A powered overshoe bends at the ball of the foot, about a point inside the boot's sole where no pin can run. Two of these parts, one each side, carry the toe section on the rear body. x runs rearward from the middle axle, z up from the floor.

- Bending centre (6, 74), fold 40 degrees. The part also stops the fold at both ends.
- The rear body has two cam followers, 10 mm across and 6 mm wide. Unfolded they stand at (−46.3, 55.5) and (6, 51). As the heel lifts they swing rearward under the centre.
- The toe section offers two spigots, 7 mm across and 2.8 mm long, with M4 threads, at (−20, 57.5) and (−52, 40.5).
- The toe plate's underside lies at z = 64 and may rest on the part.
- Room across the shoe: 4 mm.
- Worst load: 490 N upward at the front axle (−85, 29), at full fold.
- Wet, gritty floors. 12,000 a year.

With no pin possible, the part guides the followers along two arcs about the bending centre, at radii of 55.5 and 23 mm. At full fold the load makes 490 N × 91 mm = 45 N m. That puts about 800 N on the front follower along its arc. The rear follower can only push toward the centre or away from it, so the front one also takes about 620 N across its arc. At its stop it bears √(800² + 620²) = 1,010 N in all.

Narrow rims and hard rollers ask for 42CrMo4, hardened to 48 HRC. The leaf is blanked from 3 mm sheet while soft. Raceways and spigot holes are then milled, as a sheared edge is too rough to roll on. This steel rusts on wet floors, so the hardened leaf is blackened and oiled. The rollers wear the black off the raceways, which need fresh oil after wet use.

The slots are 10.12 mm wide, so a roller touches one side and turns freely. Only the front slot's ends act as stops, where the lever is longest. The rear slot runs on 0.4 mm further, so that its roller stays clear. Rims of 3.4 to 3.6 mm surround the slots, except beside the front spigot hole, where 2.9 mm is left between hole and slot.

The spigots fit 7.1 mm holes and take the shear. At 3 mm the leaf is thicker than their length, so the screw heads clamp it. A flat at z = 63.9 props the toe plate.

The model, in FreeCAD:

```python
"""Hinge leaf. Spring-tempered steel, drawn in the shoe's x and z, with a milled raceway for each roller."""

import math
import FreeCAD as App
import Part
from FreeCAD import Vector

WHEEL_R = 29
FRONT = (-85, WHEEL_R)
PIVOT, FOLD_RANGE = (6, 74), 40
HINGE_ARCS = ((55.5, -160.5), (23, -90))  # radius and angle of the front and the rear roller
ROLLER_D = 10
SLOT_PLAY, LEAF_RIM, LEAF_EYE, LEAF_T = 0.12, 3.6, 2.7, 3
LEAF_SCREWS = ((-20, 57.5), (-52, 40.5))
SPIGOT_D = 7
SPIGOT_PLAY = 0.1
DECK_TOP = 68
DECK_SEAT = 64


def polar(centre, radius, angle):
    return Vector(centre[0] + radius * math.cos(math.radians(angle)), centre[1] + radius * math.sin(math.radians(angle)), 0)


HINGE_PINS = [polar(PIVOT, *arc) for arc in HINGE_ARCS]


def plate(curves):
    """A plate as thick as the leaf, from the curves around it."""
    return Part.Face(Part.Wire([curve.toShape() for curve in curves])).extrude(Vector(0, 0, LEAF_T))


def disc(centre, radius):
    return Part.makeCylinder(radius, LEAF_T, Vector(centre[0], centre[1], 0))


def strut(a, b, width):
    """A round-ended strip from a to b."""
    a, b = Vector(*a), Vector(*b)
    along = (b - a).normalize() * (width / 2)
    across = Vector(-along.y, along.x, 0)
    return plate([
        Part.LineSegment(a - across, b - across),
        Part.Arc(b - across, b + along, b + across),
        Part.LineSegment(b + across, a + across),
        Part.Arc(a + across, a - along, a - across),
    ])


def upright_edges(shape):
    return [edge for edge in shape.Edges if edge.BoundBox.ZLength > LEAF_T / 2]


def cluster(plates, blend):
    """Round-ended plates run together, their valleys rounded by blend."""
    joined = plates[0].multiFuse(plates[1:]).removeSplitter()
    # the valleys are the upright edges that none of the plates has by itself
    own = [edge.CenterOfMass for part in plates for edge in upright_edges(part)]
    valleys = [
        edge for edge in upright_edges(joined)
        if all(edge.CenterOfMass.distanceToPoint(point) > 0.01 for point in own)
    ]
    return joined.makeFillet(blend, valleys)


def arc_ends(k, beyond):
    """The angles between which a roller runs in the leaf, and so much beyond at both ends."""
    radius, start = HINGE_ARCS[k]
    more = math.degrees(beyond / radius)
    return start - more, start + FOLD_RANGE + more


def arc_band(k, width, beyond):
    start, end = arc_ends(k, beyond)
    middle = (start + end) / 2
    radius = HINGE_ARCS[k][0]
    outer = [polar(PIVOT, radius + width / 2, angle) for angle in (start, middle, end)]
    inner = [polar(PIVOT, radius - width / 2, angle) for angle in (end, middle, start)]
    start_tip = polar(polar(PIVOT, radius, start), width / 2, start - 90)
    end_tip = polar(polar(PIVOT, radius, end), width / 2, end + 90)
    return plate([
        Part.Arc(*outer),
        Part.Arc(outer[2], end_tip, inner[0]),
        Part.Arc(*inner),
        Part.Arc(inner[2], start_tip, outer[0]),
    ])


SLOT_W, SLOT_OVERRUN = ROLLER_D + SLOT_PLAY, ((0.1 - SLOT_PLAY) / 2, 0.4)  # the front slot's ends are the hinge's stops; the rear roller stays clear of its slot's


def leaf_slots():
    return [arc_band(k, SLOT_W, beyond) for k, beyond in enumerate(SLOT_OVERRUN)]


def leaf_outline():
    back, front = LEAF_SCREWS
    eyes = [disc(at, (SPIGOT_D + SPIGOT_PLAY) / 2 + LEAF_EYE) for at in (back, front)]
    rims = [arc_band(k, SLOT_W + 2 * LEAF_RIM, beyond) for k, beyond in enumerate(SLOT_OVERRUN)]
    arms = [strut(back, polar(HINGE_PINS[1], 5, 180), 10), strut(back, polar(PIVOT, HINGE_ARCS[0][0], -134), 9)]
    # the arms are blended first, as the back eye just reaches the corner between them
    outline = cluster([cluster(arms, 3.5)] + eyes + rims, 3.5)

    seat = DECK_SEAT - 0.1
    flat = Part.makeBox(-FRONT[0], DECK_TOP - seat, LEAF_T, Vector(FRONT[0], seat, 0))
    return outline.cut(flat)  # a flat that props the toe plate


leaf = leaf_outline()
for slot in leaf_slots():
    leaf = leaf.cut(slot)
for at in LEAF_SCREWS:
    leaf = leaf.cut(disc(at, (SPIGOT_D + SPIGOT_PLAY) / 2))

result = leaf
Part.show(result)
```
